Brake and encoder sit bare on the tail of each drive motor of a cart, close to the floor's dust and splashes. They need a cover: 400 a year, two per cart, ideally one version for left and right.

Measure along the motor's axis from the shoulder of its end bell. A pilot of 78.9 mm diameter runs from 0 to 16 mm, the brake, 77.8 mm, from 29 to 48, and the encoder, 38 mm, ends at 66. M3 threads point outward at 8 mm (in the pilot) and at 40 mm (in the brake), at 60° and 240° round the axis.

The leads leave sideways at about 62 mm, at 90° on one drive and 270° on the other; their plug needs a 20 mm opening. A tray lies 45 mm above the axis, and a wall stands 96 mm from the shoulder. The brake's coil gives off 12 W.

A closed cup fits the job, and 400 a year justify a simple mould. I choose PA6-GF30, which stands knocks and the coil's warmth.

The cup is 86 mm across at its mouth, 92 mm long and 3 mm thick. That leaves 2 mm to the tray and 4 mm to the wall. One degree of draft lets it off the core. The bore starts at 80 mm and narrows inward, so the gap at the pilot's end and at the brake's end is about 0.27 mm a side: close enough to centre the cup, with no force needed to fit it. The closed end has a 6 mm outer radius.

Four screw holes of 3.8 mm and the 20 mm lead hole are drilled after moulding, so the tool needs no side cores. Left open, the lead hole would let dust and splashes in beside the encoder: once the plug is through, a slit rubber grommet for a 20 mm hole in a 3 mm wall goes in, and butyl putty fills its bore round the leads. Silicone won't do here: its vapour wears the motor's brushes. The screws lie in two opposite rows. Turned by half a turn, the same cover fits the other drive with its lead hole on the right side.

The part in build123d (millimetres):

```python
"""Brake cover. z = 0 is the motor's flange: the end bell's shoulder and the cup's mouth lie at z = -125, and the closed end points to -z."""

from math import radians, tan
from build123d import *

CLEAR = {3: 3.4, 4: 4.5, 5: 5.5, 6: 6.6, 8: 9, 10: 11}  # ISO 273 medium
DRAFT = 1
LEAN = tan(radians(DRAFT))
CAP_D = 86
CAP_WALL = 3
CAP_R = 6
BELL_END = -125
CAP_END = -217
CAP_SCREWS = [(a, z) for a in (60, 240) for z in (-133, -165)]
CAP_HOLE_D, CAP_HOLE = 20, (90, -187)  # on the inboard side; passes the plug of the leads


def facing(at, way, x_dir=None):
    return Plane(at, x_dir=x_dir, z_dir=way).location


def radial(angle, z, radius):
    return Rot(0, 0, angle) * facing((radius, 0, z), (1, 0, 0), (0, 0, 1))


def cap_body(inset):
    with BuildPart() as body:
        with BuildSketch(Plane.XY.offset(BELL_END)):
            Circle(CAP_D / 2 - inset)
        extrude(amount=CAP_END + inset - BELL_END, taper=DRAFT)
        fillet(body.edges().group_by(Axis.Z)[0], CAP_R - inset)
    return body.part


def on_cap(angle, z):
    return radial(angle, z, CAP_D / 2 - (BELL_END - z) * LEAN)


def cap_holes():
    return [(on_cap(*place), CLEAR[3] + 0.4) for place in CAP_SCREWS] + [(on_cap(*CAP_HOLE), CAP_HOLE_D)]


with BuildPart() as cover:
    add(cap_body(0))
    add(cap_body(CAP_WALL), mode=Mode.SUBTRACT)
    for place, d in cap_holes():
        with Locations(place):
            Cylinder(d / 2, 4 * CAP_WALL, mode=Mode.SUBTRACT)

result = cover.part
```
